The right track of a mower is driven by a geared motor that needs a stand between the track beam and the hull. x is measured from the machine's centre plane (right is negative), y back, z up from the ground, in mm.
- The stand is welded to the beam's top at z = 190, free from y 431 to 690, and to the hull's outer face at x = -430.
- The gearbox flange, 100 across, bears from the hull side at x = -472, with its axis at y 535, z 366. It has a 55 pilot, 5 long, and four M10 threads on a 78 circle at 59, 149, 239 and 329 degrees from +y toward +z.
- The sprocket hub begins at x = -490.
- The track wraps the axis at 98 radius, above the stand.
- Peak load: 302 N m and a 2.9 kN track pull at x = -515. The drive weighs 18.5 kg.
- 300 a year, outdoors.

A flat plate would hold the torque but not the overhang, because the track pulls 40 mm outside it. I fold two wings back to the hull, which turns the plate into a shallow box that is welded on both sides.

It is 6 mm S235, laser-cut and bent, with the gearbox holes drilled after folding so that the bends cannot shift them. The plate's outer face lies at x = -478, 12 mm short of the sprocket hub.

The bends take 12 mm off each slanting edge, so the flat plate is 234 mm wide at the foot and narrows to 75 mm at z 432. Its top corners lie 76 mm from the axis, 22 mm inside the track. In its own plane, pull and torque together give (2,900 x 176 + 302,000) / 54,600 mm³ = 15 MPa at the foot.

The 55.3 mm bore centres the gearbox by its pilot, and the four 11 mm holes leave the screws free to clamp. The inside bend radius is 6 mm, so that the flange seats flat: the front bend begins 51.2 mm from the axis, 1.2 mm outside the flange's rim. With 8 mm it would begin at 49.2 mm, and the rim would run 0.8 mm onto it and be held off by 0.04 mm. A 6 mm radius is tight for this sheet, so the blank is cut with its foot along the rolling direction, and both bends run nearly across the grain.

The part in CadQuery (millimetres):

```python
"""Pedestal right."""

import math
import cadquery as cq

SEAM = 0.05  # play of a fitted weld
CLEAR = {3: 3.4, 4: 4.5, 5: 5.5, 6: 6.6, 8: 9, 10: 11, 12: 13.5, 20: 21}  # clearance holes
SPROCKET = (535, 366)
BEAM_TOP = 190
PEDESTAL_X, PEDESTAL_T = 478, 6
PEDESTAL = [(431, BEAM_TOP), (690, BEAM_TOP), (585, 432), (485, 432)]
MOTOR_RISE = 14
PILOT_D = 55
DRIVE_PCD = 78
HULL_X = 430

BEND_R = 6  # a wider bend would reach under the gearbox's flange
OUTER_R = BEND_R + PEDESTAL_T


def make_plate():
    """The flat web between the bends, with the holes for the gearbox."""
    a, b, c, d = ((y, z + SEAM) for y, z in PEDESTAL)
    left = OUTER_R * math.dist(a, d) / (d[1] - a[1])
    right = OUTER_R * math.dist(b, c) / (c[1] - b[1])
    plate = (
        cq.Workplane("YZ", origin=(-PEDESTAL_X, 0, 0))
        .polyline([(a[0] + left, a[1]), (b[0] - right, b[1]), (c[0] - right, c[1]), (d[0] + left, d[1])])
        .close()
        .extrude(PEDESTAL_T)
    )
    holes = (
        cq.Workplane("YZ", origin=(-PEDESTAL_X, *SPROCKET))
        .circle((PILOT_D + 0.3) / 2)
        .extrude(PEDESTAL_T)
        .polarArray(DRIVE_PCD / 2, 45 + MOTOR_RISE, 360, 4)
        .circle(CLEAR[10] / 2)
        .extrude(PEDESTAL_T)
    )
    return plate.cut(holes)


def make_wing(start, end):
    """A bend and its flange towards the hull, drawn in section and extruded along the sloping edge."""
    p, q = (cq.Vector(-PEDESTAL_X, y, z + SEAM) for y, z in (start, end))
    reach = PEDESTAL_X - HULL_X - SEAM
    outer = OUTER_R - OUTER_R * math.sqrt(0.5)
    inner = OUTER_R - BEND_R * math.sqrt(0.5)
    return (
        cq.Workplane(cq.Plane(origin=p, xDir=(1, 0, 0), normal=q - p))
        .moveTo(0, OUTER_R)
        .threePointArc((outer, outer), (OUTER_R, 0))
        .lineTo(reach, 0)
        .lineTo(reach, PEDESTAL_T)
        .lineTo(OUTER_R, PEDESTAL_T)
        .threePointArc((inner, inner), (PEDESTAL_T, OUTER_R))
        .close()
        .extrude((q - p).Length)
    )


def between(p, q, share):
    return p[0] + (q[0] - p[0]) * share, p[1] + (q[1] - p[1]) * share


def make_pedestal_right():
    """Stands on the track beam and carries the gearbox's flange."""
    a, b, c, d = PEDESTAL
    return (
        make_plate()
        .union(make_wing(between(b, c, 0.92), between(b, c, 0.04)))
        .union(make_wing(between(a, d, 0.04), between(a, d, 0.92)))
    )


result = make_pedestal_right()
```
